Design the rear wall of a humanoid robot's torso frame, which carries both shoulders and the power electronics; 50 a year, indoors. From the centreline and the lower deck's screw row, M5 threads wait at ±25, ±58 and ±90 mm (height 0), in side webs at ±109 (16, 72 and 128 up) and in the top deck at ±35 and ±95 (262.5 up); each shoulder mount has four at 20 mm pitch, starting at ±152, 183 up and leaning inward by 12°, with two 4 mm dowels 10 and 50 mm along the same line. It also holds a computer on a 75 mm square of M4 and a six-screw power board, both centred 167 up, two 60 mm fans at ±92, 213 up, two contactors at ±62, 47 up, a fuse on two M4 at ±27.5, 23 up, and the back cover on two M4 at ±100, 17 below the row, while an arm held out sideways with 20 kg puts 112 N m into the plate at each shoulder.

The main loads lie in the plate's own plane, so flat 4 mm sheet in 6061-T6 is enough. It is laser-cut with its windows and needs no bending.

The dowels decide the thickness. 112 N m over 40 mm is 2.8 kN on each, and the holes' 0.5 mm lead-in leaves 3.5 mm of sheet to bear it: 2,800 / (4 x 3.5) = 200 MPa of bearing pressure if screw friction ever slips, under the sheet's yield point of about 275 MPa. Four dowels in two separate mounts must all find their holes, so these are reamed on the mill to 4.05 mm. The 0.05 mm of play takes up the scatter between plate and mounts.

The M5 holes are plain 5.5 mm clearances, because the threads are in the neighbours. Fans, contactors, fuse, back cover and power board screw into threads in the sheet itself; an M4 gets nearly six turns in 4 mm. A 56 mm hole lies under each fan, and the other windows save weight and let cables through.

The model, in CadQuery:

```python
"""Back plate."""

import math
import cadquery as cq

WAIST_Z = 1132
SHOULDER_X, SHOULDER_Z = 302, 1490
SHOULDER_TILT = 12              # the pitch axis rises outward
SHOULDER_REACH = 108            # pitch output face to roll axis
NECK_Z = 1548


def sin(degrees):
    return math.sin(math.radians(degrees))


def cos(degrees):
    return math.cos(math.radians(degrees))


def both(points):
    """The points and their mirror images across the first coordinate."""
    return [(s * p[0], *p[1:]) for p in points for s in (1, -1)]


LEAD_IN = 0.5                   # chamfer on pilots, seats and shaft ends
SMALL_DOWEL = 4
CLEAR = {4: 4.5, 5: 5.5}
MEDIUM_SHOULDER = 43            # the face by which it is mounted
MINI_SHOULDER = 27
PLATE = 12
DECK_TOP = 72
TORSO_SHEET = 4
YAW_Z = WAIST_Z + DECK_TOP
YAW_DECK_Z = YAW_Z + MEDIUM_SHOULDER
TOP_DECK_Z = NECK_Z - MINI_SHOULDER
TOP_DECK_HALF = 112
YAW_DECK_SCREWS = both([(x, YAW_DECK_Z + PLATE / 2) for x in (25, 58, 90)])
TOP_DECK_SCREWS = both([(x, TOP_DECK_Z - 5.5) for x in (35, 95)])
MOUNT_THICK = 14
MOUNT_SCREWS = (-22, -2, 18, 38)
MOUNT_DOWELS = (-12, 28)
WEB_X = 104
WEB_THICK = 10
WEB_BOTTOM = 1262
WEB_TOP = 1388
WEB_EDGE = 7
WEB_SCREWS = both([(WEB_X + WEB_THICK / 2, z) for z in (WEB_BOTTOM + WEB_EDGE, (WEB_BOTTOM + WEB_TOP) / 2, WEB_TOP - WEB_EDGE)])
COMPUTER_Z, COMPUTER_SCREWS = 1420, both([(37.5, -37.5), (37.5, 37.5)])
POWER_Z = 1420
POWER_SCREWS = both([(55, -60), (55, 60), (22, 26)])
FAN = 60
FAN_X = 92
FAN_Z = 1466
FAN_SCREWS = both([(25, -25), (25, 25)])
CONTACTOR_X, CONTACTOR_Z, CONTACTOR_SCREWS = 62, 1300, [(0, -27), (0, 27)]
BACK_POSTS = both([(100, 1236)])
DUMP_FUSE_LENGTH, DUMP_FUSE_SCREW, DUMP_FUSE_Z = 64, 4, 1276      # outside the back plate
DUMP_FUSE_SCREWS = both([(DUMP_FUSE_LENGTH / 2 - DUMP_FUSE_SCREW - 0.5, 0)])


def whole(half):
    """A symmetric outline from its right half, which is listed upward."""
    return half + [(-p[0], *p[1:]) for p in reversed(half)]


def oblong(x0, y0, x1, y1, radius):
    return (
        cq.Workplane("XY")
        .center((x0 + x1) / 2, (y0 + y1) / 2)
        .rect(x1 - x0, y1 - y0)
        .extrude(TORSO_SHEET)
        .edges("|Z")
        .fillet(radius)
    )


def shifted(points, x=0, y=0):
    return [(u + x, v + y) for u, v in points]


def on_shoulder_axis(inward, up):
    """(x, z) of a point so far inward of the roll axis along the pitch axis, and so far above it."""
    return SHOULDER_X - inward * cos(SHOULDER_TILT) - up * sin(SHOULDER_TILT), SHOULDER_Z - inward * sin(SHOULDER_TILT) + up * cos(SHOULDER_TILT)


MOUNT_FACE = SHOULDER_REACH + MEDIUM_SHOULDER
MOUNT_HOLES = both([on_shoulder_axis(MOUNT_FACE + MOUNT_THICK / 2, up) for up in MOUNT_SCREWS])
MOUNT_PINS = both([on_shoulder_axis(MOUNT_FACE + MOUNT_THICK / 2, up) for up in MOUNT_DOWELS])
MOUNT_PIN_PLAY = 0.05           # in the torso plates

# Flat in x and y, which is the robot's height from the floor; the lower deck's screw row lies at y = 1253.
edge = WEB_X + WEB_THICK + 2
half = [(edge, YAW_Z + 4), (edge, 1374), on_shoulder_axis(MOUNT_FACE + 1, -32), on_shoulder_axis(MOUNT_FACE + 1, 48), (TOP_DECK_HALF, TOP_DECK_Z)]
plate = cq.Workplane("XY").polyline(whole(half)).close().extrude(TORSO_SHEET).edges("|Z").fillet(6)

windows = [
    oblong(-38, 1292, 38, 1350, 12),
    oblong(-27, 1392, 27, 1438, 10),
    oblong(-72, 1218, 72, 1240, 10),
    oblong(-36, 1468, 36, 1506, 12),
    oblong(64, 1344, 98, 1416, 12),
    oblong(-98, 1344, -64, 1416, 12),
]
for window in windows:
    plate = plate.cut(window)

tapped_holes = BACK_POSTS + shifted(DUMP_FUSE_SCREWS, 0, DUMP_FUSE_Z) + [p for s in (1, -1) for p in shifted(FAN_SCREWS, s * FAN_X, FAN_Z) + shifted(CONTACTOR_SCREWS, s * CONTACTOR_X, CONTACTOR_Z)]
pin_hole = SMALL_DOWEL + MOUNT_PIN_PLAY

result = (
    plate.faces(">Z")
    .workplane(origin=(0, 0, TORSO_SHEET))
    .pushPoints(both([(FAN_X, FAN_Z)]))
    .hole(FAN - 4)
    .pushPoints(YAW_DECK_SCREWS + WEB_SCREWS + TOP_DECK_SCREWS + MOUNT_HOLES)
    .hole(CLEAR[5])
    .pushPoints(shifted(COMPUTER_SCREWS, 0, COMPUTER_Z))
    .hole(CLEAR[4])
    .pushPoints(shifted(POWER_SCREWS, 0, POWER_Z))
    .hole(3)
    .pushPoints(tapped_holes)
    .hole(4)
    .pushPoints(MOUNT_PINS)
    .cskHole(pin_hole, pin_hole + 2 * LEAD_IN, 90)
)
```
